The wearer's ring finger sits in this part, which must grip, seal and cushion it. Datum x = 0 on the extension's axis at the rubber body's rear face; x toward the tip, z toward the nail.

- Fingertip: oval, 15 wide, 12.6 deep, centred at z = -1.3, blunt end at x = -8.5. End joint at x = -31, with a crease below.
- Nylon cup, 0.8 mm clear of the fingertip: a thimble 19.8 across, stepped to 17.8 at x = 0; a hood over the nail to x = -27; a 1.2 mm scoop under the pad to x = -18; open sides. A 3 mm hole lies under the thimble.
- Air duct: mouth at x = -7.7.
- Vent screw at x = -4.5, 35 degrees off the nail side toward the little finger: neck 4.5, ball head 10 across, its flat underside 8.7 across and stopping 11.4 from the axis. It must seal.

Loads: 40 N on the pad, 2.5 N of pull held by suction. Steady pressure under 4 kPa; fingers vary by 0.5 mm. Bare, sweaty skin. 100 a year.

A gentle seal on a finger that changes size needs very soft rubber with free sides. I use skin-contact silicone of 10 Shore A, moulded over the primed cup on a mandrel. It wraps hood and scoop on both faces and fills the hole under the thimble, which keys it.

The oval bore is 14 x 12.6 mm: as deep as the finger and 1 mm narrower, so it is mostly the free sides that stretch. Their wall is 1.2 mm. One of 1.5 mm would press with about 4.5 kPa on a finger half a millimetre larger, which is 0.5 over the limit. The pressure goes with the wall, so I expect 4.5 x 1.2 / 1.5 = 3.6 kPa there, and about 2 on the finger as measured. A trial fit must still settle it, and show that a finger half a millimetre smaller seals, with only some 0.4 kPa left.

Outside the nylon a 0.6 mm cover is enough. The rim starts 4 mm ahead of the joint and slants 9 degrees, so it lies further forward underneath and clears the crease. Its outer edge is rounded and the bore's mouth is eased.

Round the screw stands an 8.6 mm boss, its top 11.9 mm from the axis. The head squeezes it by 0.5 mm and seals. The suction for 2.5 N is 2.5 / 142 mm² = 18 kPa.

The model, in build123d:

```python
"""Ring socket."""

import math
from collections import namedtuple
from build123d import *

FINGER_R, FINGER_LENGTH = 10, 110
ROD_SHORT, ROD_TIP_D, ROD_WAIST = 10, 4.2, 0.6  # it ends this far short of the tip, and its two tapers meet at this share of its length
FOAM_SHORT = 31
COLLAR_D, COLLAR_THICK, COLLAR_SQUEEZE = 10, 3, 0.2
FIN_LENGTH, FIN_THICK, FIN_COVER, ROOT_FILLET, COLLAR_FILLET = 9, 3, 3, 4.5, 1.5
Beam = namedtuple("Beam", "root waist foam_bore foam_wall step rise drop dowel dowel_length dowel_depth dowel_y dowel_z")
FINGER_BEAM = Beam(8, 6.2, 5, 4, 0.5, 0.5, 1.3, 2.5, 20, 10, 8, 6.4)
Digit = namedtuple("Digit", "r length beam tip depth pivot bone")
RING = Digit(FINGER_R, FINGER_LENGTH, FINGER_BEAM, 15, 12.6, 31, 22)
SOCKET_GRIP, SOCKET_WALL = 1, 1.2  # the oval bore is as deep as the bare fingertip and this much narrower
LINER, SCOOP_THICK, COVER = 0.8, 1.2, 0.6  # through the scoop from inside out: rubber, nylon, rubber
RIM_AHEAD, RIM_SLANT = 4, 9  # the rim lies this far ahead of the end joint, and slants so many degrees to clear the crease under it
SEAT_BACK, SEAT_CORNER = 8.5, 5
MOUTH_EASE, RIM_R = 0.4, 0.4
LAND_UNDER, LAND_LENGTH, LAND_CHAMFER = 1.1, 1.2, 1  # the body's mould closes on the thimble here, this much under the body's radius
HOOD_LOW = 3  # its edges start this high above the finger's axis
FLARE_START, FLARE_PAST = 4, 0.4  # the hood flares from just inside the thimble to just beyond its shoulders
OPENING_FRONT, OPENING_CORNER = 9.5, 4  # between hood and scoop
SCOOP_END, SCOOP_CORNER, SCOOP_LIP, SCOOP_ROOT = 18, 2, 1, 3  # its end stands this much above the bore's bottom, its root this much below the finger's axis
PEG_D, PEG_DEPTH = 3, 3  # a seat under the thimble for the mould's peg
DUCT_LAND_D = 3.8
VENT_D = 1.5
KNOB_BACK, KNOB_ANGLE = 4.5, 35
NECK_HOLE = 4.7
INSERT_D, INSERT_LENGTH, INSERT_SUNK = 4, 5, 0.8  # the size of its hole, which its knurl melts into
BOSS_D, BOSS_HEIGHT = 8.6, 2  # above the thimble
FLOOR = LINER - SEAT_BACK  # of the core's cup
DOWEL_PLAY = 0.1
DOWEL_WALL = 1.4
ON_Z, UNDER_Z = (Align.CENTER, Align.CENTER, Align.MIN), (Align.CENTER, Align.CENTER, Align.MAX)


def polar(radius, angle):
    return Vector(radius * math.cos(math.radians(angle)), radius * math.sin(math.radians(angle)))


def knob_place(height):
    """On the knob's axis, that far from the extension's, with Z outward."""
    return Pos(X=-KNOB_BACK) * Rot(X=KNOB_ANGLE) * Pos(Z=height)


def land_radius(digit):
    return digit.r - LAND_UNDER


def thimble_radius(digit):
    return digit.r + digit.beam.step - COVER


def insert_top(digit):
    return thimble_radius(digit) - INSERT_SUNK


def rim_x(digit):
    return RIM_AHEAD - digit.pivot


def mouth_plane(digit):
    """Through the sleeve's slanted rim, with Z toward the tip."""
    slant = polar(1, RIM_SLANT)
    return Plane((rim_x(digit), 0, digit.depth / 2 + 2 * SOCKET_WALL - digit.beam.drop), z_dir=(slant.X, 0, slant.Y))


def rod_end(digit):
    return digit.length - ROD_SHORT


def rod_waist(digit):
    return ROD_WAIST * (rod_end(digit) - ROD_TIP_D / 2)


def shoulder_radius(digit):
    """Of the hood's shoulders, about the dowels."""
    return (digit.beam.dowel + DOWEL_PLAY) / 2 + DOWEL_WALL


def crown(digit):
    """The arch of the hood's back, from shoulder to shoulder: the height of its centre above the extension's axis, and its radius."""
    top, shoulder = thimble_radius(digit) + digit.beam.rise, shoulder_radius(digit)
    rise = top - shoulder - digit.beam.dowel_z
    radius = (digit.beam.dowel_y ** 2 + rise ** 2) / (2 * rise) + shoulder
    return top - radius, radius


def peg_place(digit):
    """At the mouth of the peg's seat, with Z inward."""
    return Pos(-KNOB_BACK, 0, -thimble_radius(digit))


def hood_edge(digit):
    """The height of the hood's lower edges at the rim."""
    return digit.beam.dowel_z - shoulder_radius(digit)


def oval(digit, narrower, more):
    """The fingertip's shape from the socket's rim to its blunt end, that much narrower, and grown all round by more."""
    rim = rim_x(digit)
    with BuildPart() as part:
        with BuildSketch(Plane.YZ.offset(rim)):
            with Locations((0, -digit.beam.drop)):
                SlotOverall(digit.tip - narrower + 2 * more, digit.depth + 2 * more)
        extrude(amount=more - SEAT_BACK - rim)
        fillet(part.faces().sort_by(Axis.X)[-1].edges(), SEAT_CORNER + more)
    return part.part


def arch(digit, more, low, rear, front):
    """A bar with the section of the hood's back and shoulders, grown by more, down to low."""
    centre, radius = crown(digit)
    dowel, shoulder = Vector(digit.beam.dowel_y, digit.beam.dowel_z), shoulder_radius(digit) + more
    flank = dowel.X + shoulder
    meet = dowel + (dowel - Vector(0, centre)).normalized() * shoulder
    with BuildPart() as part:
        with BuildSketch(Plane.YZ.offset(rear)):
            with BuildLine():
                Polyline((-flank, dowel.Y), (-flank, low), (flank, low), (flank, dowel.Y))
                RadiusArc(meet, (flank, dowel.Y), shoulder)
                RadiusArc((-meet.X, meet.Y), meet, radius + more)
                RadiusArc((-flank, dowel.Y), (-meet.X, meet.Y), shoulder)
            make_face()
        extrude(amount=front - rear)
    return part.part


def cup(digit, more):
    """The outside of thimble, hood and scoop, grown by more. Hood and scoop make no ring: the sides and the rear of the pad are open."""
    beam, rim, r = digit.beam, rim_x(digit), thimble_radius(digit) + more
    shoulders = math.hypot(beam.dowel_y, beam.dowel_z) + shoulder_radius(digit) + more + FLARE_PAST
    lip = SCOOP_LIP - beam.drop - digit.depth / 2
    hood, scoop = arch(digit, more, -beam.drop - more, rim, -FLARE_START), oval(digit, 0, LINER + SCOOP_THICK + more)
    with BuildPart() as part:
        # Hood, which flares from the thimble to its shoulders
        with BuildSketch():
            Polygon((rim, 0), (-FLARE_START, 0), (-FLARE_START, r - FLARE_PAST), (rim + beam.dowel_depth - 2, shoulders), (rim, shoulders), align=None)
        revolve(axis=Axis.X)
        add(hood, mode=Mode.INTERSECT)
        with BuildSketch(Plane.YZ):
            Circle(r)
        extrude(amount=rim)
        add(scoop)
        # The opening between hood and scoop
        with BuildSketch(Plane.XZ) as side:
            brow, chin, heel = (-OPENING_FRONT, HOOD_LOW - beam.drop), (-OPENING_FRONT, -beam.drop - SCOOP_ROOT), (-SCOOP_END, lip)
            Polygon((rim - 2, hood_edge(digit)), (rim - 2, -2 * r), (-SCOOP_END, -2 * r), heel, chin, brow, (rim + 2, hood_edge(digit)), align=None)
            for corner, radius in ((brow, OPENING_CORNER), (chin, SCOOP_ROOT), (heel, SCOOP_CORNER)):
                fillet(side.vertices().sort_by_distance(corner)[0], radius)
            if more:
                offset(amount=-more)
        extrude(amount=2 * r, both=True, mode=Mode.SUBTRACT)
    return part.part


def frame(digit):
    """A rod, tapered so that the pinch strains it evenly, on a thimble with a hood over the nail and a scoop under the end of the pad."""
    r, length, beam = digit.r, digit.length, digit.beam
    land, thimble = land_radius(digit), thimble_radius(digit)
    nose = rod_end(digit) - ROD_TIP_D / 2
    collar = length - FOAM_SHORT + COLLAR_THICK / 2 - COLLAR_SQUEEZE
    outside, inside = cup(digit, 0), oval(digit, 0, LINER)
    with BuildPart() as part:
        add(outside)
        add(inside, mode=Mode.SUBTRACT)
        # The land on which the body's mould closes
        with BuildSketch():
            Polygon((0, land), (0, r + beam.step), (-LAND_LENGTH - LAND_CHAMFER, r + beam.step), (-LAND_LENGTH - LAND_CHAMFER, thimble), (-LAND_LENGTH, land), align=None)
        revolve(axis=Axis.X, mode=Mode.SUBTRACT)
        # Rod, with a wide root and a collar ahead of the foam tube that it carries
        with BuildSketch(Plane.XZ) as profile:
            with BuildLine():
                Polyline((nose, ROD_TIP_D / 2), (rod_waist(digit), beam.waist / 2), (0, beam.root / 2), (0, land), (-LAND_LENGTH / 2, land),
                         (-LAND_LENGTH / 2, 0), (rod_end(digit), 0))
                RadiusArc((nose, ROD_TIP_D / 2), (rod_end(digit), 0), ROD_TIP_D / 2)
            make_face()
            fillet(profile.vertices().sort_by_distance((0, beam.root / 2))[0], ROOT_FILLET)
            with Locations((collar, 0)):
                Rectangle(COLLAR_THICK, COLLAR_D / 2, align=(Align.CENTER, Align.MIN))
            fillet(profile.vertices().sort_by_distance((collar, 0))[:2], COLLAR_FILLET)
        revolve(axis=Axis.X)
        # Fin, buried on the nail's side, which keeps the rubber from turning on the rod
        with BuildSketch():
            with Locations((nose - FIN_LENGTH / 2 - 1, 0)):
                SlotOverall(FIN_LENGTH, FIN_THICK)
        extrude(amount=r - FIN_COVER)
        # A flat round the air duct's mouth, for the mandrel's shoulder
        with BuildSketch(Plane.YZ.offset(FLOOR)):
            Circle(DUCT_LAND_D / 2)
        extrude(amount=-SEAT_CORNER, mode=Mode.SUBTRACT)
        # Seat of the body mould's peg; the socket's rubber then keys into it
        with Locations(peg_place(digit)):
            Cylinder(PEG_D / 2, 2 * PEG_DEPTH, mode=Mode.SUBTRACT)
    return part.part


def knob_seat(digit):
    """The room for the knob's neck, the insert, its melt and the screw's tip, and the vent below them."""
    with BuildPart() as part:
        with Locations(knob_place(insert_top(digit))):
            Cylinder(NECK_HOLE / 2, INSERT_SUNK + BOSS_HEIGHT, align=ON_Z)
            Cylinder(INSERT_D / 2, INSERT_LENGTH + 1, align=UNDER_Z)
            Cylinder(VENT_D / 2, insert_top(digit), align=UNDER_Z)
    return part.part


def socket_outside(digit):
    """The socket's outside: a thin sleeve, the cover over the core's cup, and the boss on which the knob seals."""
    cover, wall = cup(digit, COVER), oval(digit, SOCKET_GRIP, SOCKET_WALL)
    with BuildPart() as part:
        add(wall)
        split(bisect_by=mouth_plane(digit))
        fillet(part.faces().sort_by(Axis.X)[0].edges(), RIM_R)
        add(cover)
        with Locations(knob_place(0)):
            Cylinder(BOSS_D / 2, thimble_radius(digit) + BOSS_HEIGHT, align=ON_Z)
    return part.part


def socket_room(digit):
    """What the mandrel leaves: an oval bore with an eased mouth and a blunt floor, and the vent from it into the core's duct."""
    bore, mouth = oval(digit, SOCKET_GRIP, 0), oval(digit, SOCKET_GRIP, MOUTH_EASE)
    with BuildPart() as part:
        add(mouth)
        split(bisect_by=mouth_plane(digit).offset(2 * MOUTH_EASE), keep=Keep.BOTTOM)
        chamfer(part.faces().sort_by(Axis.X)[-1].edges(), 1.5 * MOUTH_EASE)
        add(bore)
        with BuildSketch(Plane.YZ.offset(FLOOR)):
            Circle(DUCT_LAND_D / 2)
        extrude(amount=-SEAT_CORNER)
    return part.part


digit = RING

stiffener, outside, room, seat = frame(digit), socket_outside(digit), socket_room(digit), knob_seat(digit)
with BuildPart() as part:
    add(outside)
    add(room, mode=Mode.SUBTRACT)
    add(stiffener, mode=Mode.SUBTRACT)
    add(seat, mode=Mode.SUBTRACT)

result = part.part
```
